A curtain robot has two pull-off sides, each with a sprung hook arm. This is the outer housing of the left one. Datum: the body's middle; x outward, y to the rear, z up.

1. It continues the body's pebble shape from the seam at x 22.1, where it is 48 × 102 mm, to x 32.5.
2. An inner plate closes it, with 2 mm screws at (y, z) 7.2, 33; −8.2, 13; −8.2, −13; −8.2, −32.
3. The arm (x 20.5–26.3, y 11–17.5, lower end z −24) rises 29 mm with a slider (from y −3.1, top z −2). Its stem leaves at the upper rear, leaning back 31°.
4. A 6 mm spring at x 24.7, y 0 pushes up with 38 N at z 38.6, through the 1 mm thick head of its guide rod.
5. A rubber buffer, 6 × 6 × 4 mm, catches the arm.
6. A latch button, 14.6 mm high, x up to 27.9, moves 1.8 mm in the front; its spring ends at y −12.6.
7. Curtain rings push the outside with 18 N.
8. 100,000 a year.

This is a visible shell that must also guide an arm and a latch. PC-ABS gives a good surface and tough 1.8 mm walls, and most of the inside is built from ribs, 0.9 mm thick at the tip and up to 1.1 mm at the root. That is about 60% of the wall; thicker roots would leave sink marks on the outside. Ribs of 1.2 mm would reach 1.4 mm there, a 1.5 mm shoulder for the slider 1.7 mm, a solid seat for the latch spring 1.9 mm, the arm's rear guide with a rail at its foot 2.3 mm and a solid pad for the buffer 3.1 mm. So the shoulder is one such rib, which two more prop on a screw boss; the seat is one, with three short ones behind it up to the latch; the buffer sticks on two; and cross ribs, 8 mm apart, take the place of the rail at the guide's foot. The screw bosses need their 1.5 mm walls for the screws, so the cover's wall is hollowed 0.5 mm deep round the foot of each. That leaves 1.3 mm, and 1.0 mm where a groove of the outside crosses. The pilot holes at z ±13 run down to the wall, at x 30.5; if they ended at x 28.9 like the other two, these bosses would be solid for their last 1.6 mm.

All ribs and bosses point toward the open side. The button's window and the arm's notch both run out to the seam, so the core forms them and the mould needs no slides.

Ribs guide slider and arm with 0.2 mm of play, and rails and cross ribs lie over their outer faces. The cross ribs have sloping tips, so that the arm's end doesn't catch on them. A shoulder at z 27 stops the slider after 29 mm. At the bottom a ledge and two short ribs hold the buffer under the arm's end. The spring's force enters a cup that is propped by a rib to the top wall.

The latch runs between two guides. The three short ribs behind its spring's seat are its outer stop. A ramp squeezes the spring as the catch goes in; it begins on the middle one of them, as the free spring is 1.1 mm longer and would snag behind the 0.9 mm seat. Cross ribs at z ±44 let the cover lean on the body through both ends of the plate, against the rings' push. The outside has three shallow grooves toward the front and three toward the rear.

CAD program (FreeCAD, mm):

```python
"""Left cover. It is drawn as the right one, with x outward, and mirrored at the end: in the result, outward is -x."""

import math
import FreeCAD as App
import Part
from FreeCAD import Vector

BODY_W, BODY_D, BODY_H = 65, 51.6, 110
MID = BODY_H / 2
FULL_X, FULL_Y, FULL_Z = 3.7, 2.6, 4.6  # how full the pebble is along each axis; 2 would be an ellipsoid
SEAM_X, SEAM_GAP = 22, 0.2
COVER_X = SEAM_X + SEAM_GAP / 2
COVER_ROWS = (0.89, 0.84, 0.78, 0.71, 0.63, 0.54, 0.45, 0.36, 0.27)  # sections of a cover, as shares of the body's side outline
WALL = 1.8
RIB = 0.9  # at the tip; the draft makes it up to 1.1 at the root, 60% of the wall, against sink marks
DRAFT = 0.6
PLAY = 0.2  # between sliding mouldings
PILOT_D = 1.6
BOSS_D = 4.4
HOLLOW, HOLLOW_D = 0.5, 6.6  # depth and width of the hollow in the wall round a boss's foot
SHORT_SCREW = 6
GROOVE_CENTRE, GROOVE_RADII, GROOVE_ENDS = 94.5, (86, 88.3, 90.6), (41, 43, 45)
GROOVE_W, GROOVE_DEPTH = 0.7, 0.3
RELEASE_X, RELEASE_H, RELEASE_R = 28.1, 15, 1.8  # the window of the release button
RELEASE_TRAVEL = 1.8
CATCH_TOP = 25.5
HOOK_Y = (-10.8, -9)
CATCH_SPRING_Y = (-19.3, -12.6)
SEAT_RAMP = (1.5, 1.2)
CATCH_SPRING = {"wire": 0.5, "outer": 4, "active_coils": 5, "free_length": 7.8}  # 3.3 to 8.6 N
TUNNEL_X = (18.6, 20.1)
PLATE_SCREWS = [(7.2, 33), (-8.2, 13), (-8.2, -13), (-8.2, -32)]  # y, z; one beside the arm's exit, two flank the catch
PILOT_SPARE = (0.6, 2.2, 2.2, 0.6)  # from each plate screw's tip down to the wall
PLATE_PROPS = 88  # apart
CUP_X = (22.3, 23.5, 24.3)
STROKE = 29  # a curtain rod 15 to 40 mm thick, under the hook, lifts the arm by 2 to 28.9 mm at most
SLIDER_T = 1.6
FOOT_T = 4
SPRING_Y = 0
SPRING_Z = (-33.4, 37.6)
SPRING_WAY = 6.6
GUIDE_ROD_HEAD = 1
BUFFER = (6, 6, 4)
BUFFER_GIVE = 3
ARM_X, ARM_T = 23.4, 5.8
SHANK_Y, NECK_Y = (11, 17.5), (28.5, 35)
KNEE_Z, ELBOW_Z = (27.5, 25.5), (57, 55)  # where the front and the rear face of the stem bend
KNEE_R = (20, 14)
TONGUE_Z = (-24, -2)
ARM_WAY = ARM_X + ARM_T / 2 + PLAY
CHANNEL_Y = (SPRING_Y - SPRING_WAY / 2, SPRING_Y + SPRING_WAY / 2)
SHANK_MID = sum(SHANK_Y) / 2
NOTCH_Y = SHANK_Y[0] - 0.3
BUFFER_Z = TONGUE_Z[0] - BUFFER[1]


def square_to(axis, at, u, v):
    """A point of the plane across an axis. u and v are (y, z) across x, (x, z) across y and (x, y) across z."""
    return {"x": Vector(at, u, v), "y": Vector(u, at, v), "z": Vector(u, v, at)}[axis]


def around(middle, size):
    return middle - size / 2, middle + size / 2


def rib(axis, tip, root, u, v, draft=DRAFT):
    """A rib, pad or pocket that spans u and v at its tip and widens by the draft toward its root."""
    ends = []
    for at in (tip, root):
        grow = abs(at - tip) * math.tan(math.radians(draft))
        u0, u1, v0, v1 = min(u) - grow, max(u) + grow, min(v) - grow, max(v) + grow
        corners = [(u0, v0), (u1, v0), (u1, v1), (u0, v1), (u0, v0)]
        ends.append(Part.makePolygon([square_to(axis, at, *c) for c in corners]))
    return Part.makeLoft(ends, True, True)


def peg(axis, tip, root, centre, d, draft=DRAFT):
    """A round peg, boss or hole, d across at its tip, that widens by the draft toward its root."""
    start, end = (square_to(axis, at, *centre) for at in (tip, root))
    length = abs(root - tip)
    if draft:
        return Part.makeCone(d / 2, d / 2 + length * math.tan(math.radians(draft)), length, start, end - start)
    return Part.makeCylinder(d / 2, length, start, end - start)


def outline(axis, at, corners, radii=()):
    """A closed wire through corners; radii gives {number of a corner: radius}. The last corner stays sharp."""
    radii = dict(radii)
    points = [square_to(axis, at, *c) for c in corners]
    edges, last = [], points[-1]
    for k, corner in enumerate(points):
        if k in radii:
            r = radii[k]
            back = (points[k - 1] - corner).normalize()
            onward = (points[k + 1] - corner).normalize()
            half = back.getAngle(onward) / 2
            start = corner + back * (r / math.tan(half))
            end = corner + onward * (r / math.tan(half))
            middle = corner + (back + onward).normalize() * (r / math.sin(half) - r)
            edges.append(Part.LineSegment(last, start).toShape())
            edges.append(Part.Arc(start, middle, end).toShape())
            last = end
        else:
            edges.append(Part.LineSegment(last, corner).toShape())
            last = corner
    return Part.Wire(edges)


def share_at(x, inset=0):
    """How large the section at x is, as a share of the side outline."""
    return (1 - abs(x / (BODY_W / 2 - inset)) ** FULL_X) ** (1 / FULL_X)


def side_points(inset, count=40):
    """Evenly spaced points (y, z) round the body's side outline, from the rear."""
    power = lambda value, full: math.copysign(abs(value) ** (2 / full), value)
    turns = [k * math.pi / 400 for k in range(801)]
    fine = [Vector(0, (BODY_D / 2 - inset) * power(math.cos(t), FULL_Y), (MID - inset) * power(math.sin(t), FULL_Z)) for t in turns]
    run = [0]
    for a, b in zip(fine, fine[1:]):
        run.append(run[-1] + (b - a).Length)
    points, i = [], 0
    for k in range(count):
        s = run[-1] * k / count
        while run[i + 1] <= s:
            i += 1
        points.append(fine[i] + (fine[i + 1] - fine[i]) * ((s - run[i]) / (run[i + 1] - run[i])))
    return points


def side_section(x, share, inset):
    curve = Part.BSplineCurve()
    curve.interpolate(Points=[Vector(x, 0, 0) + p * share for p in side_points(inset)], PeriodicFlag=True)
    return Part.Wire([curve.toShape()])


def cover_skin(inset):
    """The right cover's body; inset bodies run past its open side."""
    start = COVER_X - 1 if inset else COVER_X
    rows = [(start, share_at(start, inset))] + [((BODY_W / 2 - inset) * (1 - s ** FULL_X) ** (1 / FULL_X), s) for s in COVER_ROWS[bool(inset):]]
    return Part.makeLoft([side_section(x, s, inset) for x, s in rows], True, False, False, 8)


def release_window():
    """The release button's outline, seen from the front, through the cover's wall."""
    x, z, lean = RELEASE_X, RELEASE_H / 2, 0.12
    corners = [(COVER_X - 1, -z - lean), (x, -z), (x, z), (COVER_X - 1, z + lean)]
    return Part.Face(outline("y", -15, corners, {1: RELEASE_R, 2: RELEASE_R})).extrude(Vector(0, -40, 0))


def arm_notch():
    """The way of the arm through the cover's upper rear corner; the sloping stem clears it with the buffer squeezed."""
    rear, neck, top = SHANK_Y[1] + 0.3, NECK_Y[1] + 0.3, ELBOW_Z[1] + 20
    knee, elbow = KNEE_Z[1] - BUFFER_GIVE, ELBOW_Z[1] - BUFFER_GIVE
    slope = math.atan2(neck - rear, elbow - knee)  # from upright
    depth, ends = 6, []
    for down in (0, depth):
        grow = down * math.tan(math.radians(1))
        drop = grow * math.tan(slope / 2)
        corners = [
            (NOTCH_Y - grow, 10 - grow),
            (rear + grow, 10 - grow),
            (rear + grow, knee - drop),
            (neck + grow, elbow - drop),
            (neck + grow, top + grow),
            (NOTCH_Y - grow, top + grow),
        ]
        ends.append(outline("x", ARM_WAY - down, corners, {2: KNEE_R[1] - grow}))
    return Part.makeLoft(ends, True, True)


def grooves():
    """Three arcs toward the front and three toward the rear."""
    cuts, floor = [], cover_skin(GROOVE_DEPTH)
    for side in (-1, 1):
        for r, z in zip(GROOVE_RADII, GROOVE_ENDS):
            turn = math.asin(z / r)

            def spot(radius, angle):
                return Vector(COVER_X + 0.5, side * (GROOVE_CENTRE - radius * math.cos(angle)), radius * math.sin(angle))

            inner, outer = around(r, GROOVE_W)
            upper = spot(r, turn) + Vector(0, side * math.sin(turn), math.cos(turn)) * (GROOVE_W / 2)
            lower = spot(r, -turn) + Vector(0, side * math.sin(turn), -math.cos(turn)) * (GROOVE_W / 2)
            slot = Part.Wire([
                Part.Arc(spot(inner, -turn), spot(inner, 0), spot(inner, turn)).toShape(),
                Part.Arc(spot(inner, turn), upper, spot(outer, turn)).toShape(),
                Part.Arc(spot(outer, turn), spot(outer, 0), spot(outer, -turn)).toShape(),
                Part.Arc(spot(outer, -turn), lower, spot(inner, -turn)).toShape(),
            ])
            cuts.append(Part.Face(slot).extrude(Vector(12, 0, 0)).cut(floor))
    return cuts


def make_right_cover():
    deep, (front, rear), whole = BODY_W / 2, CHANNEL_Y, around(0, BODY_H)
    low, high, over_cup = SPRING_Z[0] - FOOT_T - BUFFER_GIVE, TONGUE_Z[1] + STROKE + 0.04, CUP_X[2] + PLAY
    seat, pressed, top = CATCH_SPRING_Y[1], HOOK_Y[1] + RELEASE_TRAVEL + 0.02, SPRING_Z[1] + GUIDE_ROD_HEAD + 0.03
    guide, lip = SHANK_Y[1] + PLAY, CATCH_SPRING["outer"] / 2 + PLAY
    ramp = [(COVER_X - 1, seat - 0.5), (COVER_X + SEAT_RAMP[0], seat - 0.5), (COVER_X + SEAT_RAMP[0], seat - 0.05), (COVER_X, seat + SEAT_RAMP[1]), (COVER_X - 1, seat + SEAT_RAMP[1])]

    ribs = []
    ribs.append(rib("x", COVER_X, deep, (front - RIB, front), whole))  # guides the slider's foot
    ribs.append(rib("x", COVER_X, deep, (front - RIB / 2, rear + RIB / 2), (top, top + RIB)))  # a cup for the guide rod's head, and its buttress
    ribs.append(rib("x", COVER_X, deep, (rear, rear + RIB), (SPRING_Z[1] - 1, top + RIB + 0.1)))
    ribs.append(rib("x", COVER_X, deep, around(SPRING_Y, RIB), (top + RIB / 2, MID)))
    for y in (rear + SLIDER_T / 2, NOTCH_Y + 0.1):  # rails over the slider and the arm's front edge
        ribs.append(rib("x", ARM_WAY + 0.02, deep, around(y, RIB), (low, high + RIB / 2)))
    for z in range(-22, 27, 8):  # cross ribs over the arm's rear edge, where a rail would thicken the guide's root; their tips slope to let its end pass
        for end, draft in ((deep, DRAFT), (ARM_WAY + 0.02, -45)):
            ribs.append(rib("x", ARM_WAY + 0.17, end, (SHANK_Y[1] - 0.8, guide + RIB / 2), around(z, RIB), draft))
    ribs.append(rib("x", COVER_X, deep, (guide, guide + RIB), (BUFFER_Z - RIB / 2, KNEE_Z[1] - 6)))  # the arm's rear guide
    ribs.append(rib("x", COVER_X, deep, (SHANK_Y[0] + PLAY, guide + RIB + 0.1), (BUFFER_Z - RIB, BUFFER_Z - 0.03)))  # lower stop, propped on the wall
    ribs.append(rib("x", COVER_X, deep, around(SHANK_MID, RIB), (-MID, BUFFER_Z - RIB / 2)))
    for y in around(SHANK_MID, 3):  # the buffer sticks on these two ribs
        ribs.append(rib("x", TUNNEL_X[1] + BUFFER[2], deep, around(y, RIB), (BUFFER_Z - RIB / 2, TONGUE_Z[0] - BUFFER_GIVE - 0.1)))
    ribs.append(rib("x", COVER_X, deep, (rear, NOTCH_Y), (high, high + RIB)))  # upper stop, propped on a boss by two ribs
    for y in around(PLATE_SCREWS[0][0], 3):
        ribs.append(rib("x", over_cup, deep, around(y, RIB), (high + RIB / 2, PLATE_SCREWS[0][1])))
    for z in around(0, PLATE_PROPS):  # the cover leans on the body through both ends of the plate
        ribs.append(rib("x", COVER_X, deep, around(0, BODY_D), around(z, RIB)))
    for s in (-1, 1):  # the catch's guides, and lips beside its spring
        ribs.append(rib("x", COVER_X, deep, (-16, front - RIB / 2), around(s * (RELEASE_H / 2 + 0.25 + RIB / 2), RIB)))
        ribs.append(rib("x", COVER_X, deep, (seat - 1.5, HOOK_Y[0] - 0.05), around(s * (lip + RIB / 2), RIB)))
    ribs.append(rib("x", COVER_X, deep, (seat + 0.03, seat + 0.03 + RIB), around(0, 2 * lip + 1.2)))  # the spring's seat
    ribs.append(rib("x", COVER_X, deep, (seat + RIB / 2, HOOK_Y[0] - 0.05), around(0, RIB)))  # the ramp begins on it; with the lips' ends it is the catch's outer stop
    ramp_cut = Part.Face(outline("z", 0.2 - lip, ramp)).extrude(Vector(0, 0, 2 * (lip - 0.2)))  # a ramp squeezes the spring as the catch goes in
    ribs.append(rib("x", COVER_X, deep, (pressed, front - RIB / 2), around(0, RIB)))  # its inner stop
    ribs.append(rib("x", CATCH_TOP + PLAY, deep, (seat + RIB, pressed + RIB), around(0, RIB)))  # holds it down
    for at in PLATE_SCREWS:
        ribs.append(peg("x", CUP_X[1], deep, at, BOSS_D))
    inside = ribs[0].multiFuse(ribs[1:]).cut(ramp_cut)

    # hollows in the wall make up for the bosses' thick feet
    hollow_skin = cover_skin(WALL - HOLLOW)
    hollows = [peg("x", deep, CUP_X[1], at, HOLLOW_D).common(hollow_skin) for at in PLATE_SCREWS]
    room = cover_skin(WALL).multiFuse(hollows)
    room = room.common(Part.makeBox(deep, BODY_D, BODY_H, Vector(COVER_X, -BODY_D / 2, -MID)))  # ends flush with the open side

    cover = cover_skin(0).cut(grooves())
    cover = cover.cut(room.cut(inside))
    cover = cover.cut(release_window()).cut(arm_notch())
    for at, spare in zip(PLATE_SCREWS, PILOT_SPARE):
        cover = cover.cut(peg("x", CUP_X[0] + SHORT_SCREW + spare, COVER_X, at, PILOT_D, 0))
    return cover


piece = make_right_cover()

result = piece.mirror(Vector(0, 0, 0), Vector(1, 0, 0))
Part.show(result)
```
